- Holds the springy steel rod that keeps a torch cable up in front of a welding robot's elbow.
- Datum: the centre of a flat machined pad on top of the elbow. Two M6 threads, 10 mm deep, lie 17 mm to each side of it.
- The rod is 10 mm across. Its end points straight forward, 85 mm to the left of the datum and 10 mm above the pad's face.
- The rod must be free to be set in length and turned, then held fast.
- The cable loads the rod with about 40 N, some 400 mm ahead of this part, in changing directions as the robot moves.
- Spatter and dust.
- 300 a year.

The load twists the foot more than it bends it: 40 N at 400 mm is 16 N·m about the foot's length. A flat bar takes that. At 28 × 12 mm the shear stress is about 16 MPa, low for 6061, and the weight stays small on a fast-moving elbow.

The rod should slide and turn before it is fixed, so I use a slit clamp. A set screw would mark the spring steel and start a crack. The bar thickens to 20 mm at that end, which leaves 5 mm above and below the 10 mm bore. Two M5 screws just outside the bore close a 2 mm slit. The upper jaw is drilled clear and the lower one is threaded.

The clamp grips over the bar's full 28 mm width, so it resists the rod's leverage. The foot is milled from bar, with the bore reamed before the slit is cut, then anodised.

The part in FreeCAD (millimetres):

```python
"""Stay foot. A bar whose slit end clamps the stay."""

import math
import FreeCAD as App
import Part
from FreeCAD import Vector

CLEAR = {3: 3.4, 4: 4.5, 5: 5.5, 6: 6.6, 8: 9, 10: 11, 16: 18}
STAY_X = 177
STAY_HALF = 14
STAY_FOOT_T = 12
STAY_JAW = 20
STAY_Y = 85
STAY_D = 10
STAY_FOOT = [(-28, 0, 1), (STAY_Y + 17, 0, 2), (STAY_Y + 17, STAY_JAW, 2), (STAY_Y - 8, STAY_JAW, 6), (STAY_Y - 20, STAY_FOOT_T, 20), (-28, STAY_FOOT_T, 2)]
STAY_CLAMP_SCREWS = [(-7, STAY_Y + 10.5), (7, STAY_Y + 10.5)]


def bends(corners):
    """Each corner with the ways in and out, its turn (left is positive) and its radius."""
    points = [Vector(u, v, 0) for u, v, _ in corners]
    for k, p in enumerate(points):
        a, b = (p - points[k - 1]).normalize(), (points[(k + 1) % len(points)] - p).normalize()
        yield p, a, b, math.atan2(a.cross(b).z, a.dot(b)), corners[k][2]


def arcs(corners):
    """Start, middle and end of each corner's arc."""
    for p, a, b, turn, r in bends(corners):
        reach = r * math.tan(abs(turn) / 2)
        yield p - a * reach, p + (b - a).normalize() * (r / math.cos(turn / 2) - r), p + b * reach


def outline(corners, x):
    rounds, edges = [[Vector(x, p.x, p.y) for p in arc] for arc in arcs(corners)], []
    for (start, middle, end), following in zip(rounds, rounds[1:] + rounds[:1]):
        edges.append(Part.Arc(start, middle, end).toShape())
        edges.append(Part.LineSegment(end, following[0]).toShape())
    return Part.Wire(edges)


def drilled(shape, points, top, d, depth):
    for x, y in points:
        shape = shape.cut(Part.makeCylinder(d / 2, depth, Vector(x, y, top - depth)))
    return shape


STAY_SCREWS = [(STAY_X, -17), (STAY_X, 17)]

middle = STAY_JAW / 2
foot = Part.Face(outline(STAY_FOOT, -STAY_HALF)).extrude(Vector(2 * STAY_HALF, 0, 0))
foot = foot.cut(Part.makeCylinder(STAY_D / 2, 2 * STAY_HALF, Vector(-STAY_HALF, STAY_Y, middle), Vector(1, 0, 0)))
foot = drilled(foot, [(0, y) for _, y in STAY_SCREWS], STAY_FOOT_T, CLEAR[6], STAY_FOOT_T)
foot = drilled(foot, STAY_CLAMP_SCREWS, STAY_JAW, 5, STAY_JAW)
foot = drilled(foot, STAY_CLAMP_SCREWS, STAY_JAW, CLEAR[5], middle)
foot = foot.cut(Part.makeBox(2 * STAY_HALF, 20, 2, Vector(-STAY_HALF, STAY_Y, middle - 1)))

result = foot.removeSplitter()
Part.show(result)
```
